Each corner post of a steel cabinet ends in an open tube, and a levelling foot has to screw into it. This piece closes the tube and takes the foot. 800 a year.

- The post is 70 x 40 mm tube with a 2.5 mm wall and 5 mm outer corner radii. Nothing may stand out beyond its outline.
- The foot has an M12 stud. Its axis lies on the post's long centre line, 10 mm from the middle, toward the cabinet's outside.
- The post's end is 24 mm above the ground, and the foot's hexagon ends at 12 mm.
- The loaded cabinet weighs about 390 kg. On an uneven floor it may rock on two feet, which puts 1.9 kN on each.
- The foot is turned under load for levelling.
- The frame is coated after it is put together.

Between hexagon and post there are 12 mm, and a plate 12 mm thick fills them. That also gives the M12 thread a length equal to its diameter, enough for a foot that is turned under load.

The outline repeats the post's, 70 x 40 mm with 5 mm corners, so the plate lies flush for welding. It is laser cut from S235. The hole, 10 mm off the middle, is then drilled and tapped in a jig. After welding, the bead has to be ground flush, since it stands out beyond the post's outline. The thread has to be plugged while the frame is coated, or the foot will jam in it.

The tube is open 35 mm wide above the foot. With 1.9 kN in the middle of that span, and only 28 mm of the plate's length counted, bending comes to about 25 MPa. S235 yields at 235 MPa.

CAD program (build123d, mm):

```python
"""Sole plate."""

from dataclasses import dataclass
from build123d import *

PITCH = {2.5: 0.45, 3: 0.5, 4: 0.7, 5: 0.8, 6: 1, 8: 1.25, 10: 1.5, 12: 1.75}  # ISO 261, coarse


@dataclass(frozen=True)
class Holes:
    """Like holes, drilled into a face whose normal points out of the piece."""

    face: Plane
    spots: list
    d: float
    depth: float
    thread: float = 0  # size of the tap
    tapped: float = 0  # its depth
    sink: float = 0  # diameter of a countersink
    reamed: bool = False

    def places(self, lift=0):
        return [self.face.location * Pos(x, y, lift) for x, y in self.spots]


def tapped(face, spots, size, length, pitch=None):
    """Threads that are whole over the length: the tap goes two pitches further, the drill four."""
    pitch = pitch or PITCH[size]
    return Holes(face, spots, round(size - pitch, 2), length + 4 * pitch, size, length + 2 * pitch)


def turned(outline, at=Plane.XY):
    """The solid that an outline of (radius, height) sweeps about the plane's normal."""
    with BuildPart() as solid:
        with BuildSketch(Plane.XZ):
            with BuildLine():
                Polyline(*outline, close=True)
            make_face()
        revolve(axis=Axis.Z)
    return at.location * solid.part


def drills(*patterns):
    """The solids that these hole patterns take away."""
    tools = []
    for h in patterns:
        if h.thread:
            mouth = [(h.thread / 2, 0), (h.thread / 2, -h.tapped), (h.d / 2, -h.tapped)]
        elif h.sink:
            mouth = [(h.sink / 2, 0), (h.d / 2, (h.d - h.sink) / 2)]
        else:
            mouth = [(h.d / 2, 0)]
        tool = turned([(0, 0), *mouth, (h.d / 2, -h.depth), (0, -h.depth)])
        tools += [place * tool for place in h.places()]
    return tools


def top(z):
    return Plane.XY.offset(z)


FOOT_OUT = 10
POST = (70, 40)
FRAME_R = 5
PAD_T = 12  # plates on top of the frame and under its posts


def plate(length, width, thickness, corner, *holes):
    """A rectangular plate that lies on z = 0."""
    with BuildPart() as blank:
        with BuildSketch():
            RectangleRounded(length, width, corner)
        extrude(amount=thickness)
        add(drills(*holes), mode=Mode.SUBTRACT)
    return blank.part


SOLE_THREAD = tapped(top(PAD_T), [(FOOT_OUT, 0)], 12, PAD_T)

result = plate(*POST, PAD_T, FRAME_R, SOLE_THREAD)
```
